Please design the piece that holds the moving electrode and separates vacuum from air. Datum: its lower face.

Below, in vacuum, hangs a spiral of 0.3 mm copper strip, 58 mm across, with an inner radius of 10 mm growing 0.6 mm each half turn. It needs a fixed centre and angle. A like spiral, fixed and turned by half a turn, meshes with it and comes up to 2 mm under the face. In its middle a fixed post comes up to 10.5 mm under the face.

Above are a bellows 50 mm outside and 33 mm inside, with air in it and vacuum round it, whose end wants a seat 3 mm deep, and within it a tubular shaft. The shaft's end stands at 5 mm, with a 14 mm socket 7 mm deep.

For assembly a 6 mm rod with a 2 mm key comes from below; its key must point away from the spiral's inner end. An M4 rod comes down the shaft to hold the piece up.

The air presses down with 137 N, the shaft pulls with up to 190 N, and 63 A flows from bellows to spiral. The stroke is 20.5 mm in a 72 mm bore. 2,000 a year.

Two rods must enter from opposite sides, yet no leak may join them. So the piece is turned from solid oxygen-free copper, and both holes are blind. The M4 hole ends 4 mm above the face and the pilot bore 1 mm above it, which leaves 3 mm of copper between.

The disc is 60 mm across. On top, a ring-shaped groove 3 mm deep takes the bellows' end at 50.04 mm, over a 2 mm floor. Inside it a 22 mm hub rises to 5 mm for the shaft to stand on, and a 13.96 mm spigot, 6 mm long, centres the shaft with play for the braze.

Below, a milled snail 0.5 mm high centres the spiral and stops its end. A 14 mm post, 4 mm long, makes the pilot bore 5 mm deep and still leaves 6.5 mm to the fixed post. The keyway points away from the spiral's inner end, as asked. Face and pilot bore are cut in one chucking.

The model, in CadQuery:

```python
"""Carrier."""

import cadquery as cq

EDGE = 0.3  # broken edges
BRAZE = 0.04  # play on the diameter of a brazed seat
BOLT_D, BOLT_CORE = 4, 3.3
STRIP_T = 0.3
GAP = 0.3
SPIRAL_R = 10
SPIRAL_FLAT = 0.4
SPIRAL_STEP = STRIP_T + GAP
SNAIL_H, SNAIL_RELIEF = 0.5, 9.5
PILOT_D, PILOT_L, KEY_W = 6, 5, 2
POST_D = 14
CARRIER_POST = 4
CARRIER_D, CARRIER_T, CARRIER_HUB, CARRIER_SPIGOT = 60, 2, 22, 6
HOLD_TAP, HOLD_DRILL = 5, 7  # M4 for a rod that holds the plunger up from pumping until the nut is in
BELLOWS_D = 50
CUFF_L = 3  # each end is trimmed on a crest, and brazed in a socket of this depth
SOCKET_D = 14


def half_turns(first, count):
    """Half circles about two centres, so that a copy turned by 180 degrees keeps an even gap."""
    path = cq.Workplane("XY").moveTo(first - SPIRAL_STEP / 2, -SPIRAL_FLAT / 2)
    for k in range(count):
        side = (-1) ** k
        x, y = -side * SPIRAL_STEP / 2, side * SPIRAL_FLAT / 2
        r = first + k * SPIRAL_STEP
        path = path.lineTo(x + side * r, y).threePointArc((x, y + side * r), (x - side * r, y))
    return path


def electrode_seat(way, post):
    """The snail in a spiral's first turn, and the post for the keyed pilot bore, still solid; they rise (way 1) or hang (-1) from z = 0."""
    relief_y = (KEY_W - SPIRAL_FLAT) / 2
    relief = (
        cq.Workplane("XY")
        .center(SPIRAL_R + KEY_W, relief_y)
        .slot2D(2 * (SPIRAL_R + KEY_W - SNAIL_RELIEF) + KEY_W, KEY_W)
        .extrude(way * SNAIL_H)
    )
    snail = half_turns(SPIRAL_R - BRAZE / 2, 2).close().extrude(way * SNAIL_H).cut(relief)
    pin = (
        cq.Workplane("XY")
        .circle(POST_D / 2)
        .extrude(way * post)
        .faces(">Z" if way > 0 else "<Z")
        .edges()
        .chamfer(EDGE)
    )
    return snail.union(pin)


def pilot_bore(way, z):
    """The keyway points to the spiral's inner end (way 1) or away from it (-1), so that both lie in line when the spirals mesh."""
    keyway = (
        cq.Workplane("XY", origin=(way * PILOT_D / 4, 0, z))
        .slot2D(PILOT_D / 2 + KEY_W, KEY_W)
        .extrude(PILOT_L)
    )
    return cq.Workplane("XY", origin=(0, 0, z)).circle(PILOT_D / 2).extrude(PILOT_L).union(keyway)


step_z = CARRIER_T + CUFF_L
top = step_z + CARRIER_SPIGOT

socket = (
    cq.Workplane("XY", origin=(0, 0, CARRIER_T))
    .circle((BELLOWS_D + BRAZE) / 2)
    .circle(CARRIER_HUB / 2)
    .extrude(CUFF_L)
)
spigot = (
    cq.Workplane("XY", origin=(0, 0, step_z))
    .circle((SOCKET_D - BRAZE) / 2)
    .extrude(CARRIER_SPIGOT)
    .faces(">Z")
    .edges()
    .chamfer(EDGE)
)
carrier = (
    cq.Workplane("XY")
    .circle(CARRIER_D / 2)
    .extrude(step_z)
    .edges("%CIRCLE")
    .chamfer(EDGE)
    .cut(socket)
    .union(spigot)
    .union(electrode_seat(-1, CARRIER_POST))
    .cut(pilot_bore(-1, -CARRIER_POST))
)

result = (
    carrier
    .copyWorkplane(cq.Workplane("XY", origin=(0, 0, top)))
    .cboreHole(BOLT_CORE, BOLT_D, HOLD_TAP, HOLD_DRILL)
)
```
